This part joins a tow tractor's coupling to its chassis. Heights are from the floor, sideways sizes from the centre line. The chassis offers a flat face with four M12 threads, 80 mm to each side at heights 122 and 250 mm, inside a body opening 210 mm wide that ends at 295 mm. Behind, two coupling jaws, 140 mm wide and 20 mm thick, are welded on with their undersides at 150 and 215 mm. A drawbar pulls up to 10 kN rearward at 192.5 mm and weighs 50 kg, acting 75 mm behind the part. An M18 sensor between the jaws is fitted from the front with a 24 mm socket spanner. A scanner needs M5 threads 60 mm to each side at 76 mm, and a cable clip one 84 mm to the right at 220 mm. 150 a year.

A 10 kN jerk passes from the two jaws to four screws, so I make this a thick flat plate of S235: 15 mm, laser-cut, 200 mm wide and 244 mm high. It clears the body opening by 5 mm at the sides and top.

The pull lies almost midway between the screw rows. Each upper M12 takes 2.5 kN, plus about 0.4 kN from the pull's small offset and the drawbar's weight.

Between the jaws a 34 mm hole lets the socket spanner reach the sensor's nut, and it fits the 45 mm gap without touching either weld. It is also the weakest section: with the plate treated as a beam between the screw rows, 154 N m over 6,225 mm³ gives 25 MPa.

The M12 holes are 13.5 mm. The plate is thick enough for the scanner's and clip's M5 threads to be tapped straight in. All holes are finished in a drill jig.

The model, in CadQuery:

```python
"""Hitch plate. Lies flat: its x looks to the vehicle's right, and its y is the height."""

import cadquery as cq

CLEAR = {3: 3.4, 4: 4.5, 5: 5.5, 6: 6.6, 8: 9, 10: 11, 12: 13.5}  # ISO 273 clearance holes
HITCH_T, HITCH_HALF, HITCH_Z0, HITCH_Z1, HITCH_Z, HITCH_BOLTS = 15, 100, 46, 290, 186, (160, 128)
JAW_T = 20
JAW_Z0 = 150
JAW_GAP = 45
DRAWBAR_ACCESS = 34
JAW_Z1 = JAW_Z0 + JAW_T + JAW_GAP
DRAWBAR_Z = JAW_Z1 - JAW_GAP / 2
REAR_SCANNER_SCREWS = ((-60, 76), (60, 76))
HITCH_CLIP = (84, 220)

plate = (
    cq.Workplane("XY", origin=(0, (HITCH_Z0 + HITCH_Z1) / 2, 0))
    .rect(2 * HITCH_HALF, HITCH_Z1 - HITCH_Z0)
    .extrude(HITCH_T)
    .edges("|Z").edges("<Y").fillet(5)
    .edges("|Z").edges(">Y").fillet(8)
)
plate = (
    plate.faces(">Z").workplane(origin=(0, HITCH_Z, 0))
    .rarray(*HITCH_BOLTS, 2, 2)
    .hole(CLEAR[12])
)
plate = (
    plate.faces(">Z").workplane(origin=(0, 0, 0))
    .pushPoints([(0, DRAWBAR_Z)]).hole(DRAWBAR_ACCESS)  # the drawbar sensor goes in here
    .faces(">Z").workplane(origin=(0, 0, 0))
    .pushPoints([*REAR_SCANNER_SCREWS, HITCH_CLIP]).hole(5)
)

result = plate
```
